- Closes a splash-tight electronics tray from below and cools the computer in it.
- Datum: middle of the tray's underside.
- Tray walls: 64 × 120 outside, corners R4. The plate is bedded in silicone against a ledge, with four 2.2 tapping screws at ±27.5, −55.5 and ±28, 56.
- The computer's underside is 4.5 above the ledge's lower face; a soft pad 30 × 30, 3 W/(m·K), fills the gap through an opening in the ledge.
- Heat: 5 W from the computer and 1.5 W from the other boards; no vents, so it leaves by this plate, the aluminium lid and the walls, 250 cm² in all; air up to 20 °C.
- Drips and damp outside.
- Yearly need: 10.

With no vents, the heat has to leave through the tray's skin. This plate takes the computer's straight from the pad, so it must be metal. The pad passes 5 W with a drop of 5 × 0.0045 / (3 × 0.03²) = 8 K. The aluminium then spreads the heat from the pad's 9 cm² over the plate's 77 cm², which a plastic floor would not do.

From the skin to still air I reckon with 10 W/(m²·K). Through the plate alone, 5 W would take 5 / (10 × 0.0077) = 65 K, and with the pad's 8 K the computer would reach 93 °C, though it slows itself from 80 °C. But the lid and the walls share the work: over all 250 cm², the boards' 6.5 W take 6.5 / (10 × 0.025) = 26 K. With the pad's drop, and the plate warmer than the rest, the computer stands some 40 K over the air, at about 60 °C.

I choose 5052 sheet, which stands up to damp, black anodised so that it also radiates well. At 1.52 mm it is stiff enough between the screws to keep the silicone bed closed.

The outline is flush with the tray's walls, 64 × 120 mm with 4 mm corners, so there is no shelf for water to lie on. Four plain 2.5 mm holes take the tapping screws. A flat piece with round holes is one laser cut, with no bends and no tool to pay for.

The part in build123d (millimetres):

```python
"""Floor plate. Shuts the tray from below, and is the computer's heat sink.

The origin lies on the plate's underside, 1.5 to the right (+x) of its middle and 11 ahead (+y) of it; the top face meets the tray's ledge.
"""

from build123d import *

TRAY_ROOM = (-31.5, 28.5, -69, 47)
TRAY_T = 2
PLATE_T = 1.52
LID_BOSS = 8
CORNER_SCREWS = [(x, TRAY_ROOM[3] + TRAY_T - LID_BOSS / 2) for x in (TRAY_ROOM[0] + TRAY_T, TRAY_ROOM[1] - TRAY_T)]
EAR_SCREWS = [(x, -75.5) for x in (-23, 26.5)]
FLOOR_SCREWS = [(x, TRAY_ROOM[2] + 2.5) for x in (TRAY_ROOM[0] + 2.5, TRAY_ROOM[1] - 2.5)] + CORNER_SCREWS
CUT = Mode.SUBTRACT
ON_Z = (Align.CENTER, Align.CENTER, Align.MIN)


def rounds(d, start, end, places=((0, 0),), mode=Mode.ADD, on=Plane.XY):
    """Posts or holes square to a plane."""
    with Locations(*[on.location * Pos(x, y, min(start, end)) for x, y in places]):
        Cylinder(d / 2, abs(end - start), align=ON_Z, mode=mode)


def tray_outline(grown=0, ears=False):
    """The walls' outside, grown outward; ears adds two lugs at the back, which this plate goes without."""
    left, right, back, front = TRAY_ROOM
    with BuildSketch() as shape:
        with Locations(((left + right) / 2, (back + front) / 2)):
            RectangleRounded(right - left + 2 * (TRAY_T + grown), front - back + 2 * (TRAY_T + grown), LID_BOSS / 2 + grown)
        if ears:
            with Locations(*EAR_SCREWS):
                Circle(LID_BOSS / 2)
                Rectangle(LID_BOSS, 1.5 * LID_BOSS, align=(Align.CENTER, Align.MIN))
    return shape.sketch


with BuildPart() as floor:
    extrude(tray_outline(), amount=PLATE_T)
    rounds(2.5, 0, PLATE_T, FLOOR_SCREWS, CUT)

result = floor.part
```
